- Closes the crank end of a tubular pasta roller, forms its journal, and takes the crank.
- Datum: the tube's end face; outward is positive.
- Tube: stainless, 25 mm outside, with a seat bored to 22 mm and 10 mm deep.
- Bearing: acetal bush, 14 mm bore, from +0.2 to +4.0 mm.
- Cover: a 15 mm hole from +13.9 to +14.5 mm. The journal stays behind it.
- Crank tip: 8 mm rod with two opposite keys, 3.4 mm thick, 10.6 mm over both and 11 mm long; its nose is 7 mm across and widens at 45°. It plugs in and pulls out by hand, and must stop at a set depth.
- Torque: 4.5 N m.
- Dough nearby; no welding.
- 100,000 a year.

One turned piece can be plug, journal and socket. Stainless 303 cuts freely and suits the place near dough.

The plug is 22.04 mm across and 10 mm long, 0.04 mm tight in the tube. At a cautious seat pressure of 25 MPa and a friction of 0.12 it holds about 22 N m, against 4.5. A 0.4 mm chamfer starts it straight.

The journal is 13.8 mm, with 0.2 mm of play in the bush, and ends at +13 mm, behind the cover.

The socket is drilled 8.2 mm and 18 mm deep, then broached with a keyway 10.8 × 3.6 mm and 15.4 mm deep. The keyway's blind ends stop the crank's keys, and the deeper drilling leaves the broach room for chips. About 1.2 mm of wall remains outside the keyway's corners. The inner end stays closed, so no flour reaches the tube.

The part in FreeCAD (millimetres):

```python
"""Socket plug."""

from math import radians, tan

import FreeCAD as App
import Part
from FreeCAD import Vector

HALF = 74  # from the middle to the inner face of a plate
BOSS_H = 0.5
SOCKET_BORE = 14
BUSH_COLLAR = 0.8
BUSH_PLAY = 0.2
END_PLAY = 0.4
BOSS_AT = HALF - BOSS_H
ROLL_END = BOSS_AT - BUSH_COLLAR - END_PLAY / 2
SOCKET_D = SOCKET_BORE - BUSH_PLAY
DRIVE_D, DRIVE_DEPTH, KEYWAY_L, KEYWAY_W, KEYWAY_DEPTH = 8.2, 18, 10.8, 3.6, 15.4  # the crank's socket
PLUG_D = 22
PLUG_L = 10
PLUG_TIGHT = 0.04
ROLLER_SOCKET = 85.5


def socket():
    """What is taken out of a roller's end for the crank; the mouth lies at z = 0."""
    tip = DRIVE_D / 2 / tan(radians(70))
    bore = Part.makeCylinder(DRIVE_D / 2, DRIVE_DEPTH, Vector(0, 0, -DRIVE_DEPTH))
    point = Part.makeCone(0, DRIVE_D / 2, tip, Vector(0, 0, -DRIVE_DEPTH - tip))
    keyway = Part.makeBox(KEYWAY_L, KEYWAY_W, KEYWAY_DEPTH, Vector(-KEYWAY_L / 2, -KEYWAY_W / 2, -KEYWAY_DEPTH))
    return bore.multiFuse([point, keyway])


def plug(hub_l):
    """A plug for the roller's end, with its face at z = 0 and its hub above."""
    r, hub = (PLUG_D + PLUG_TIGHT) / 2, SOCKET_D / 2
    body = Part.makeCylinder(r, PLUG_L - 0.4, Vector(0, 0, 0.4 - PLUG_L))
    return body.multiFuse([
        Part.makeCone(r - 0.4, r, 0.4, Vector(0, 0, -PLUG_L)),
        Part.makeCylinder(hub, hub_l - 0.4),
        Part.makeCone(hub, hub - 0.4, 0.4, Vector(0, 0, hub_l - 0.4)),
    ])


result = plug(ROLLER_SOCKET - ROLL_END).cut(socket().translated(Vector(0, 0, ROLLER_SOCKET - ROLL_END))).removeSplitter()
Part.show(result)
```
